- Hangs from a swinging lever and turns the pinion of a scale's pointer.
- Datum: pinion axis for sideways sizes; the lever's stud, with the scale empty, for heights.
- Stud: 1.5 mm across, pointing sideways, free from 8.2 to 9.4 mm right of the datum. It swings up to 0.4 mm forwards and 1 mm backwards from the rack's plane.
- Pinion: 42.1 mm below the stud; 22 teeth, module 0.3, 20°, 2.5 mm wide.
- Travel: 22.8 mm down and 3 mm up, always in mesh.
- Guides: slots 1.06 mm wide, from 2.2 to 7.8 mm right of the datum, just above and below the pinion.
- Spring: 0.2 mm wire, pulls left with 0.05 N from a point 8 mm below the stud.
- Shock at the teeth: about 5 N, estimated.
- 20,000 a year; indoors.

The teeth must face left while the stud points sideways, so the piece needs a flat blade and an ear at right angles to it. Both come from one 0.76 mm steel blank with a single bend, made in a progressive die. Teeth with a pitch of 0.94 mm are too fine to punch, so they are cut afterwards in a fixture; then the rack is zinc plated.

The blade is 4.5 mm wide and leaves 0.3 mm behind its back in the guides. It has 36 tooth gaps, which leaves more than two spare at each end of travel.

The ear reaches back over the blade, so stud, spring and teeth pull in one plane and the rack doesn't lean on its guides. Its slot, 3.6 × 1.6 mm, lets the stud swing forwards and backwards. The spring hooks in a 1.5 mm eye, 8 mm below the stud.

The part in CadQuery (millimetres):

```python
"""Rack."""

from math import asin, cos, pi, radians, sin, sqrt, tan
import cadquery as cq

PIN_HOLE = 1.6
END_PLAY = 0.15
FRONT_Y = -32
LEAN = 4
DIAL_Z = 78.5
MODULE = 0.3
TEETH = 22
PRESSURE = 20
PITCH_R, TOOTH_PITCH = MODULE * TEETH / 2, pi * MODULE
RACK_T = 0.76
RACK_BACK = 7.5
RACK_L = 55
RACK_GAPS = 36
SPARE_GAPS = 8
RACK_EAR, RACK_NECK, RACK_SLOT, RACK_EYE, EYE_D = (5, 6.6), (4.5, 10.5), 3.6, (5.2, -8), 1.5
HINGE_Y = 44
MIDDLE_Z = 105
LEVER_T = 0.91
FORK_W = 23
LINK_ARM = 44
RACK_ARM = 65
STUD_COLLAR = (4, 1.2)
STROKE = 2 * pi * PITCH_R * LINK_ARM / RACK_ARM  # the pan's travel for 200 g
DIAL = cq.Plane(origin=(0, FRONT_Y, DIAL_Z), xDir=(1, 0, 0), normal=(0, -cos(radians(LEAN)), sin(radians(LEAN))))
FORK_TILT = asin(STROKE / 2 / LINK_ARM)
TIP_TILT = FORK_TILT + radians(LEAN)
RACK_STUD = cq.Vector(FORK_W / 2 - LEVER_T, HINGE_Y - RACK_ARM * cos(TIP_TILT), MIDDLE_Z + RACK_ARM * sin(TIP_TILT))
RACK_TOP = DIAL.toLocalCoords(RACK_STUD).y
RACK_EAR_X = RACK_STUD.x - STUD_COLLAR[1] - END_PLAY - RACK_T / 2
RACK_FIRST_GAP = -RACK_TOP - SPARE_GAPS * TOOTH_PITCH


def rack_blank():
    """The ear reaches over the blade, so that stud, spring and teeth pull in one plane and the guides don't rub."""
    t, tips, (top, foot), (half_w, half_l) = RACK_T, PITCH_R - MODULE, RACK_NECK, (size / 2 for size in RACK_EAR)
    bend_x, bend_z = RACK_EAR_X - 1.5 * t, -1.5 * t
    bend = (
        cq.Workplane("XZ", origin=(0, -top, 0))
        .moveTo(RACK_BACK, -t / 2)
        .lineTo(bend_x, -t / 2)
        .threePointArc((bend_x + t / sqrt(2), bend_z + t / sqrt(2)), (bend_x + t, bend_z))
        .lineTo(bend_x + 2 * t, bend_z)
        .threePointArc((bend_x + t * sqrt(2), bend_z + t * sqrt(2)), (bend_x, t / 2))
        .lineTo(RACK_BACK, t / 2)
        .close()
        .extrude(foot - top)
    )
    ear_profile = (
        cq.Sketch()
        .polygon([
            (-foot, -half_l), (half_w, -half_l), (half_w, half_l), (-half_w, half_l),
            (-half_w, -1.5 * t), (-foot, -1.5 * t), (-foot, -half_l),
        ])
        .vertices(">Y or <Y")
        .fillet(1.5)
        .reset()
        .slot(RACK_SLOT - PIN_HOLE, PIN_HOLE, angle=90, mode="s")
    )
    ear = cq.Workplane("YZ", origin=(RACK_EAR_X - t / 2, 0, 0)).placeSketch(ear_profile).extrude(t)
    blade_profile = (
        cq.Sketch()
        .polygon([(tips, -RACK_L), (RACK_BACK, -RACK_L), (RACK_BACK, -top), (tips, -top), (tips, -RACK_L)])
        .vertices("<X or <Y")
        .fillet(1)
        .reset()
        .push([RACK_EYE])
        .circle(EYE_D / 2, mode="s")
    )
    blade = cq.Workplane("XY", origin=(0, 0, -t / 2)).placeSketch(blade_profile).extrude(t)
    return blade.union(bend).union(ear)


flank = tan(radians(PRESSURE))
mouth, floor = TOOTH_PITCH / 4 + MODULE * flank, TOOTH_PITCH / 4 - 1.25 * MODULE * flank
gap = (
    cq.Workplane("XY", origin=(0, 0, -RACK_T))
    .polyline([(-MODULE, -mouth), (1.25 * MODULE, -floor), (1.25 * MODULE, floor), (-MODULE, mouth)])
    .close()
    .extrude(2 * RACK_T)
    .val()
)
gaps = (
    cq.Workplane("XY")
    .pushPoints([(PITCH_R, RACK_FIRST_GAP + k * TOOTH_PITCH) for k in range(RACK_GAPS)])
    .eachpoint(lambda loc: gap.moved(loc))
)

result = rack_blank().cut(gaps)
```
